Fitters need fixed points inside a steel switchgear cabinet where they can tie control wiring. Three are wanted in each cabinet, all with their upper edge 634 mm above the floor, and one design should serve all three places: 1,200 a year.

Two sit on the flat rear faces of upright steel angles, whose leg is 50 mm wide and 5 mm thick. The third sits on the inside of a side wall of 3 mm sheet. Each must stand square to its surface and may reach out 30 mm.

It takes one cable tie up to 4.8 mm wide. Allow for a 100 N pull on the tie from any side. Hands and wires pass close by. The cabinet stands indoors.

This is a loop for a tie, so a flat piece with one hole will do, provided it has a long enough foot.

I cut a triangle from 3 mm S235 sheet, 32 mm along the foot and 22 mm outward. The thickness matches the thinnest surface it is welded to. The long foot gives the weld its length, while the tapering shape puts little metal where the load is small.

A 6 mm hole passes the 4.8 mm tie. Its centre is 7 mm from the foot, which leaves 4 mm of metal toward the weld and nearly 5 mm to the free edges. A sideways pull of 100 N at that distance bends the foot to 0.7 N m / 48 mm³ = 15 MPa.

The outer tip is rounded to 1.5 mm, since hands and wires pass it. Laser cutting makes outline and hole in one go, with no bend.

The model, in build123d:

```python
"""Cable lug. Origin: the upper end of its foot; x points out from the surface, y up."""

import math
from build123d import *

WALL_T = 3
LUG_W = 22
LUG_H = 32
Z = Vector(0, 0, 1)
STANDING = (Align.CENTER, Align.CENTER, Align.MIN)
CUT = Mode.SUBTRACT


def outline(*corners):
    """A polygon. A corner is a point, (u, v), or, if it is rounded, (point, radius) or (u, v, radius)."""
    corners = [(c, 0) if isinstance(c, Vector) else c if isinstance(c[0], Vector) else (Vector(*c[:2]), sum(c[2:])) for c in corners]
    turns = []
    for k, (point, radius) in enumerate(corners):
        back, ahead = ((corners[n % len(corners)][0] - point).normalized() for n in (k - 1, k + 1))
        half = math.radians(back.get_angle(ahead)) / 2
        leg, crown = radius / math.tan(half), radius / math.sin(half) - radius
        turns.append([point + back * leg, point + (back + ahead).normalized() * crown, point + ahead * leg] if radius else [point])
    return closed(turns)


def closed(turns):
    """The face inside a chain of corners and three-point arcs that straight lines join."""
    arcs = [Edge.make_three_point_arc(*turn) for turn in turns if len(turn) == 3]
    lines = [Edge.make_line(a[-1], b[0]) for a, b in zip(turns, turns[1:] + turns[:1]) if (a[-1] - b[0]).length > 1e-6]
    with BuildSketch() as sketch:
        make_face(arcs + lines)
    return sketch.sketch


def plate(sketch, thickness, mode=Mode.ADD):
    """Extrudes the sketch evenly to both sides."""
    extrude(sketch, amount=thickness / 2, both=True, mode=mode)


def aim(point, way):
    return Location(Plane(Vector(point), z_dir=way))


def drill(d, *points, along=Z, depth=None):
    """Holes through all, or from the points to a depth."""
    with Locations(*[aim(point, along) for point in points]):
        Cylinder(d / 2, depth or 4000, align=STANDING if depth else Align.CENTER, mode=CUT)


with BuildPart() as part:
    plate(outline((0, 0), (0, -LUG_H), (LUG_W, 0, 1.5)), WALL_T)
    drill(6, (7, -8))

result = part.part
```
